An underwater vehicle is hoisted, full of water, by one eye on top. Beside the eye its tow cable is unplugged. One part should carry both; 15 are built a year.

Datum: the eye's axis and the top of the beams below; x aft.

- Two beams, 20 mm wide and 15 mm apart, each with M6 threads at x ±25 in the middle of its width.
- Eye: M14 thread, 21 mm long. Pull 5.5 kN upward.
- Socket at x -57: flange 40 x 40 mm, four M4 screws on a 31 mm square, body 23 mm across and 14 mm deep. Its 8 mm lead runs away below and already has a 28 mm plug on its end.
- The opening in the hull's skin is 61 mm wide, from x -84 to 67.
- Always in sea water.

The eye's thread sets the thickness. A 15 mm plate gives the M14 a little more than its diameter in thread, and the rest of the shank hangs in the gap between the beams. In bending the plate is lightly loaded. Along the 50 mm between the screws of each beam, the longer span, on 41 mm of net width, the stress is 5,500 × 50/4/(41 × 15²/6) = 45 MPa. Each M6 screw takes about 1.4 kN.

Stainless 316 suits a place that is always wet and often knocked. The eye is stainless too, and dry the two threads would gall, so its screw goes in wet with threadlocker, which also keeps it from working loose. The plate is laser cut, 118 x 55 mm, as wide as the two beams with their gap. Its M6 holes are countersunk, so nothing stands in the way of hook or plug.

The socket's body drops into a 24 mm hole. The plug on the lead's end couldn't pass that, so a gate 15 mm wide opens the hole to the front edge, and the lead is laid in sideways.

CAD program (FreeCAD, mm):

```python
"""Lifting saddle. It carries the eye by which the vehicle is lifted level, and the socket at which the tow cable is unplugged."""

import math

import FreeCAD as App
import Part
from FreeCAD import Vector

TOW_THICK = 15
SADDLE_ENDS = (-81, 37)
SADDLE_THICK = 15
SADDLE_SCREW = 25
TOW_SOCKET_X, TOW_SOCKET_FLANGE, TOW_SOCKET_BOLTS, TOW_SOCKET_HOLE, TOW_SOCKET_GATE = -57, 40, 31, 24, 15  # its lead is laid in by the gate
EYE_THREAD = 14
BEAM_WIDTH = 20
BEAM_Y = (TOW_THICK + BEAM_WIDTH) / 2
PITCH = {3: 0.5, 4: 0.7, 5: 0.8, 6: 1, 8: 1.25, 10: 1.5, 12: 1.75, 14: 2, 16: 2}
CLEARANCE = {3: 3.4, 4: 4.5, 5: 5.5, 6: 6.6, 8: 9, 10: 11, 16: 17.5}
SUNK_HEAD = 2.24
DOWN = Vector(0, 0, -1)


def corners(x, y, z=0):
    return [Vector(a * x, b * y, z) for a in (-1, 1) for b in (-1, 1)]


SINK_RISE = 3


def tapped(places, size, depth):
    pitch = PITCH[size]
    tools = []
    for p in places:
        tools.append(Part.makeCylinder(size / 2, depth, p, DOWN))
        tools.append(Part.makeCylinder((size - pitch) / 2, depth + 2 * pitch, p, DOWN))
    return tools


def countersunk(places, size, depth):
    d, head, rise = CLEARANCE[size], size * SUNK_HEAD, max(SINK_RISE, size / 2)
    tools = []
    for p in places:
        tools.append(Part.makeCylinder(d / 2, depth, p, DOWN))
        tools.append(Part.makeCone(head / 2 + rise, d / 2 - 0.5, (head - d) / 2 + rise + 0.5, p + Vector(0, 0, rise), DOWN))
    return tools


def cut_holes(shape, holes):
    for h in holes:
        shape = shape.cut(h)
    return shape


SADDLE_WIDTH = TOW_THICK + 2 * BEAM_WIDTH
SADDLE_SCREWS = corners(SADDLE_SCREW, BEAM_Y, SADDLE_THICK)
TOW_SOCKET_SCREWS = corners(TOW_SOCKET_BOLTS / 2, TOW_SOCKET_BOLTS / 2)
TOW_SOCKET = Vector(TOW_SOCKET_X, 0, SADDLE_THICK)
SADDLE_HOLES = (
    countersunk(SADDLE_SCREWS, 6, SADDLE_THICK)
    + tapped([Vector(0, 0, SADDLE_THICK)], EYE_THREAD, SADDLE_THICK)
    + tapped([TOW_SOCKET + p for p in TOW_SOCKET_SCREWS], 4, 10)
)


def saddle_plate():
    plate = Part.makeBox(SADDLE_ENDS[1] - SADDLE_ENDS[0], SADDLE_WIDTH, SADDLE_THICK, Vector(SADDLE_ENDS[0], -SADDLE_WIDTH / 2, 0))
    upright = [e for e in plate.Edges if abs(e.CenterOfMass.z - SADDLE_THICK / 2) < 0.01]
    return plate.makeFillet(4, upright)


def tow_socket_opening():
    r, y = TOW_SOCKET_HOLE / 2, TOW_SOCKET_GATE / 2
    x = TOW_SOCKET_X - math.sqrt(r**2 - y**2)
    end = TOW_SOCKET_X - TOW_SOCKET_FLANGE
    hole = Part.Arc(Vector(x, -y, 0), Vector(TOW_SOCKET_X + r, 0, 0), Vector(x, y, 0)).toShape()
    gate = Part.makePolygon([Vector(x, y, 0), Vector(end, y, 0), Vector(end, -y, 0), Vector(x, -y, 0)])
    return Part.Face(Part.Wire([hole] + gate.Edges)).extrude(Vector(0, 0, SADDLE_THICK))


saddle = saddle_plate().cut(tow_socket_opening())
saddle = cut_holes(saddle, SADDLE_HOLES)

result = saddle.removeSplitter()
Part.show(result)
```
